We need the inner rear wall of a dark imaging cabinet. It closes the chamber and carries the electronics behind it, which weigh under 1 kg.

Datum: centre line and bench, seen from the front, in mm. The wall's front face lies 290 behind the cabinet's front.
- Steel side walls: x ±201.8 up to height 285, then leaning inward at 23°. At the foot they bend in under the floor with an inside radius of 10.
- Roof: 562.8; left of x -70, 561.6.
- Floor: 18.7, 1.5 thick, with slots 20.2 x 1.5 at x ±100.
- Camera shelf: top at 401, with tabs 20 x 1.2 at x ±100.
- M3 points: 140 x 70 round (40, 205); 76 x 48 round (-70, 330); (44, 345), (136, 345).
- M4 earths: (45, 90), (80, 90), (160, 262), (-160, 320). M4 cable clip: (-35, 100).
- Cables in 17 mm grommets: (-85, 99), (-50, 470). Leads in 7 mm grommets: x ±188, heights 122 and 226.
- Air, 5 l/s, leaves rearward at height 126, into a 224 long light trap on the wall's rear face.

250 a year.

The wall has to join steel on all sides, stay dark and hold many small fixings. I cut it from 1.2 mm DC01 by laser, bend it, weld it in and powder coat it afterwards. A pad 14 mm across is masked round each earth stud on the rear face, so that the earth lugs' washers meet bare steel.

Laps 14 mm deep fold rearward along the upright and leaning edges for spot welding. Each side has two laps, with a break at height 285, because one straight bend cannot follow the 23° corner. Reliefs free the ends of each bend. They leave eight openings of 1.5 x 3.6 mm, and the rounded lower corners stand up to 1.5 mm off the side walls. Left open, these gaps would let light through. After coating I therefore close them from the front with black seam sealer, and run the bead on along the wall's edges and the shelf, where light could pass between the welds. On the front face it also stays clear of the earth pads.

Two 20 mm tabs drop into the floor's slots, and two slots of 20.2 x 1.5 take the shelf's tabs, so the parts locate each other before welding.

An M3 thread in 1.2 mm sheet has little more than two turns. The holes therefore suit pressed-in standoffs and studs: 4.2 mm for the boards, 3 mm for the supply, 4 mm for earths and clip.

The air slot is 200 x 12 mm. At 5 l/s the air passes it at about 2 m/s.

The model, in CadQuery:

```python
"""Bulkhead, drawn lying flat: x from the centre line, y up from the bench, z toward the front from the wall's rear face."""

from math import cos, radians, tan
import cadquery as cq

sheet = 1.2
plate = 1.5
clinch3 = 4.2
small_bush, large_bush = 7, 17  # grommet holes
tab_w, tab_slot, tabs = 20, (20.2, 1.5), (-100, 100)  # floor, bulkhead and camera shelf slot together for welding
half = 203
bottom = 16
shoulder = 285
roof = 564
lean = 23
foot_r = 10
floor = bottom + sheet + plate
weld_lap, roof_lap_x = 14, -70
deck = 401
vent_w, vent_h, vent_z = 200, 12, 126
driver_at = (40, 205)
computer_at = (-70, 330)
supply_at = (90, 345)
driver_holes = [(x, y) for x in (-70, 70) for y in (-35, 35)]
computer_holes = [(x, y) for x in (-38, 38) for y in (-24, 24)]
board_posts = [(cx + x, cz + y) for (cx, cz), some in ((driver_at, driver_holes), (computer_at, computer_holes)) for x, y in some]
supply_studs = [(supply_at[0] + x, supply_at[1]) for x in (-46, 46)]
earth_studs = [(80, 90), (45, 90), (160, 262), (-160, 320)]
lead_x, lamp_lead_z, door_lead_z = 188, 226, 122
small_bushes = [(x, z) for z in (door_lead_z, lamp_lead_z) for x in (-lead_x, lead_x)]
drawer_cable_at, drawer_clip_at, camera_cable_at = (-85, 99), (-35, 100), (-50, 470)


def edge_x(height):
    """Half the width at a height."""
    return half - max(height - shoulder, 0) * tan(radians(lean))


def inside():
    """What fits between the side walls, and under the roof's lap."""
    top = roof - sheet
    under_lap = top - sheet
    step_x = roof_lap_x + 0.5
    wall = sheet / cos(radians(lean))
    knee_y = shoulder - sheet * tan(radians(lean / 2))
    return (
        cq.Workplane("XY")
        .polyline([
            (half - sheet, floor),
            (half - sheet, knee_y),
            (edge_x(top) - wall, top),
            (step_x, top),
            (step_x, under_lap),
            (wall - edge_x(under_lap), under_lap),
            (sheet - half, knee_y),
            (sheet - half, floor),
        ])
        .close()
        .extrude(sheet)
        .edges("|Z").edges("not <Y").filter(lambda e: abs(e.Center().x - step_x) > 1).fillet(sheet)
        .edges("|Z").edges("<Y").fillet(foot_r)
    )


def flange(body, start, end):
    """Folds a welding lap down from the edge of a flat that lies to the left, with a relief at each end."""
    start = cq.Vector(*start)
    way = cq.Vector(*end) - start
    section = cq.Workplane(cq.Plane(origin=start, xDir=cq.Vector(-way.y, way.x, 0), normal=way))
    relief = section.workplane(offset=-plate).rect(6 * sheet, 4 * sheet).extrude(way.Length + 2 * plate)
    lap = (
        section.moveTo(3 * sheet, sheet)
        .lineTo(2 * sheet, sheet)
        .tangentArcPoint((0, -sheet), relative=False)
        .lineTo(0, sheet - weld_lap)
        .lineTo(sheet, sheet - weld_lap)
        .lineTo(sheet, -sheet)
        .tangentArcPoint((2 * sheet, 0), relative=False)
        .lineTo(3 * sheet, 0)
        .close()
        .extrude(way.Length)
    )
    return body.cut(relief).union(lap)


tongues = cq.Workplane("XY").pushPoints([(x, floor) for x in tabs]).rect(tab_w, 2 * plate).extrude(sheet)
vent = cq.Workplane("XY").center(0, vent_z).rect(vent_w, vent_h).extrude(sheet).edges("|Z").fillet(2)

bulkhead = (
    inside()
    .union(tongues)
    .cut(vent)
    .pushPoints([(x, deck - sheet / 2) for x in tabs]).rect(*tab_slot).cutBlind(sheet)
    .pushPoints(board_posts).circle(clinch3 / 2).cutBlind(sheet)
    .pushPoints(supply_studs).circle(3 / 2).cutBlind(sheet)
    .pushPoints([*earth_studs, drawer_clip_at]).circle(4 / 2).cutBlind(sheet)
    .pushPoints(small_bushes).circle(small_bush / 2).cutBlind(sheet)
    .pushPoints([drawer_cable_at, camera_cable_at]).circle(large_bush / 2).cutBlind(sheet)
)
# Black seam sealer closes the laps' reliefs and the lower corners after coating; it is not drawn
for heights, slope in (((floor + 16, shoulder - 5), 0), ((shoulder + 5, roof - 10), lean)):
    for s in (-1, 1):
        bulkhead = flange(bulkhead, *[(s * (edge_x(h) - sheet / cos(radians(slope))), h, 0) for h in heights[::s]])

result = bulkhead
```
